We need the axle for the tilt joint of a desk microphone. A lug, 8 mm thick and bored 7.2 mm, is clamped between the two eyes of a fork and turns on this part.

Measure from the outer face of the far eye, z = 0, toward the user's knob. The near eye's outer face is at z = 20. Both eyes are bored 7.2 mm. The far eye has a square pocket in its outer face, 7.5 mm across and 2.5 mm deep. An M5 screw on the knob comes in from the near side, and its tip reaches z = 11.5 when tight.

The user puts up to 1 N m on the knob, which makes about 1000 N of pull. The part must not turn with the screw, and must slide out by hand once the screw is removed. Indoor use, 300,000 a year.

The part has to be axle, nut and far-side clamp face at once, so I make it a headed sleeve. Low-carbon steel, cold headed, suits 300,000 a year and forms head and neck without cutting; it is then drilled, tapped and blackened.

The shank is 7 mm, a sliding fit in the 7.2 mm bores. It is 18 mm long and so stops 2 mm short of the near face: the knob clamps the eye and never bottoms on the sleeve. The M5 thread runs from z = 18 to z = 9. The screw engages 6.5 mm and has 2.5 mm of thread left.

The tapped length is the weakest section, a 1 mm wall. 1000 N over π/4 × (7² − 5²) = 18.8 mm² is 53 MPa, which is low for this steel.

A 12 mm head bears on the far eye. Under it a 7 mm square neck, 2.2 mm long with its corners trimmed to 9 mm, sits in the square pocket and stops rotation.

The part in FreeCAD (millimetres):

```python
"""Sleeve nut. Here z runs opposite to the brief's: the shank points to the knob along -z, so the brief's z = 18 is z = -18."""

import FreeCAD as App
import Part
from FreeCAD import Vector

SLEEVE_D = 7
SLEEVE_L = 18
SLEEVE_HEAD_D = 12
SLEEVE_HEAD_H = 2.2
NECK_L, SLEEVE_TAPPED, SLEEVE_DRILLED = 2.2, 9, 11  # its square neck and its M5 thread


def sleeve_blank():
    # The pivot's axle; its head bears on the far eye at z = 0
    head = Part.makeCylinder(SLEEVE_HEAD_D / 2, SLEEVE_HEAD_H)
    rim = [e for e in head.Edges if e.BoundBox.ZMin > SLEEVE_HEAD_H - 0.1]
    head = head.makeChamfer(0.6, rim)

    sleeve = Part.makeCylinder(SLEEVE_D / 2, SLEEVE_L, Vector(0, 0, -SLEEVE_L))
    rim = [e for e in sleeve.Edges if e.BoundBox.ZMax < -SLEEVE_L + 0.1]
    sleeve = sleeve.makeChamfer(0.4, rim)

    neck = Part.makeBox(
        SLEEVE_D, SLEEVE_D, NECK_L, Vector(-SLEEVE_D / 2, -SLEEVE_D / 2, -NECK_L)
    ).common(Part.makeCylinder(SLEEVE_D / 2 + 1, NECK_L, Vector(0, 0, -NECK_L)))

    return head.fuse(sleeve).removeSplitter().fuse(neck).removeSplitter()


end = Vector(0, 0, -SLEEVE_L)
nut = (
    sleeve_blank()
    .cut(Part.makeCylinder(2.5, SLEEVE_TAPPED, end))
    .cut(Part.makeCylinder(2.1, SLEEVE_DRILLED, end))
    .removeSplitter()
)

result = nut
Part.show(result)
```
